Design the axle that joins a toy's last gear to its wheel. Positions run outward along it, in mm.

- The gearbox case supports it in a plain 1.6 hole from 5.0 to 6.85.
- A plastic gear with a 1.48 bore sits from 11.1 to 12.3.
- The lid supports it in a second 1.6 hole from 12.4 to 14.2.
- A plastic wheel has a blind 1.28 bore from 14.3 to 20.6. Its mouth is flared, from 1.88 at 14.3 down to 1.28 at 14.6.

Gear and axle go in first, then the lid slides over the axle's outer end, and the wheel is pushed on last. Neither gear nor wheel may slip at the motor's 6 mN·m. A child's hand can load the tyre with 3 N, centred at 18.5, and force it round with about 20 mN·m. The holes are greased once. The toy needs two, so 600,000 a year.

Order of assembly sets the shape. The wheel needs a knurl to grip, but that knurl first has to pass the lid's 1.6 bearing without scoring it. So the axle is 1.5 across as far as the lid and steps down to 1.3 under the wheel. With its knurl, that end measures 1.45 and slips through. A second knurl grips the gear.

The thin end is the weakest section. A load of 3 N at 18.5 acts 4 mm from the step: 12 N·mm on a 1.3 round is 56 MPa. The 20 mN·m adds 46 MPa of shear, and together that is still low for steel.

It is 15.6 long, made from cold-heading steel wire that is cut, reduced at one end and knurled, with no chips and little waste at this volume. Both ends are bevelled so that they find their holes, and nickel plating protects the steel. The step itself is a short cone, 0.25 long, just outside the lid.

The model, in build123d:

```python
"""Axle, drawn without its two knurls: one under the output gear, one under the wheel, where it is stepped down."""

from build123d import *

LEAD_IN = 0.3
AXLE_D = 1.5
AXLE_FROM = 5
AXLE_TO = 20.6
AXLE_END_D = 1.3  # under the wheel; with its knurl it is 1.45, and passes through the lid's bearing of 1.6
WHEEL_FROM = 14.3


def axle_profile():
    r, end = AXLE_D / 2, AXLE_END_D / 2
    return [(0, AXLE_FROM), (r - LEAD_IN, AXLE_FROM), (r, AXLE_FROM + LEAD_IN), (r, WHEEL_FROM), (end, WHEEL_FROM + 0.25), (end, AXLE_TO - LEAD_IN), (end - 0.2, AXLE_TO), (0, AXLE_TO)]


with BuildPart() as axle:
    with BuildSketch(Plane.XZ):
        Polygon(*axle_profile(), align=None)
    revolve(axis=Axis.Z)

result = axle.part
```
